A drip tray collects condensate under a laboratory centrifuge and slides out forwards to be emptied. Please design the guide that carries one side of it. The same part, turned end for end, has to serve the other side.

Measure from the underside of the chassis sheet and from the tray's centre line.
- Chassis: 3 mm sheet with two 4.5 mm holes, 59 mm out from the centre line and 100 mm apart front to back.
- Tray: the rim is 109.2 mm wide and 2 mm thick, and its underside runs 9 mm below the sheet. The pan under the rim is 100 mm wide.
- Stop: the tray's grip comes to rest against the guide's front end, 18 mm ahead of the front hole.
- Room: the bench is 20 mm below the sheet, and screw heads begin 68 mm out.

A full tray weighs about 1.4 N, shared by two guides. Water and 70% ethanol drip here. We need 3,000 a year.

The guide has to hold a light tray at a set height, let it slide and stop it at the front. One constant section does all three, so I saw it from 6063-T6 aluminium profile, which does not rust in the drips.

The section is an 8 mm wide, 11 mm high body with a 2 mm thick toe reaching 4 mm inwards. The toe's top lies 9 mm below the chassis, where the rim runs. The two bodies stand 110 mm apart, which leaves the rim 0.4 mm of play a side. The toes are 102 mm apart, so the pan clears each by 1 mm while the rim still rests on 3.6 mm of toe.

The length is 136 mm, and the square front end is the stop. Two M4 threads lie 18 mm from either end, so the part fits both sides when turned round. M4 × 10 screws from above pass the 3 mm sheet and hold in 7 mm of thread.

The model, in CadQuery:

```python
"""Tray rail.

The origin is on the chassis's underside, midway between the two screws and 59 mm out from the tray's centre line, which lies towards -x.
BASE_Z and TRAY_Z are the heights of that underside and of the rim's top above the bench.
"""

import cadquery as cq

BASE_Z = 20
TRAY_Z = 13
RAIL_LENGTH = 136
RAIL_SCREWS = (18, 118)
RAIL_SECTION = [(-4, 0), (-4, TRAY_Z - BASE_Z - 2), (-8, TRAY_Z - BASE_Z - 2), (-8, TRAY_Z - BASE_Z - 4), (4, TRAY_Z - BASE_Z - 4), (4, 0)]

rail = (
    cq.Workplane("XZ")
    .polyline(RAIL_SECTION)
    .close()
    .extrude(RAIL_LENGTH / 2, both=True)
    .copyWorkplane(cq.Workplane("XY"))
    .pushPoints([(0, y - RAIL_LENGTH / 2) for y in RAIL_SCREWS])
    .hole(4)
)

result = rail
```
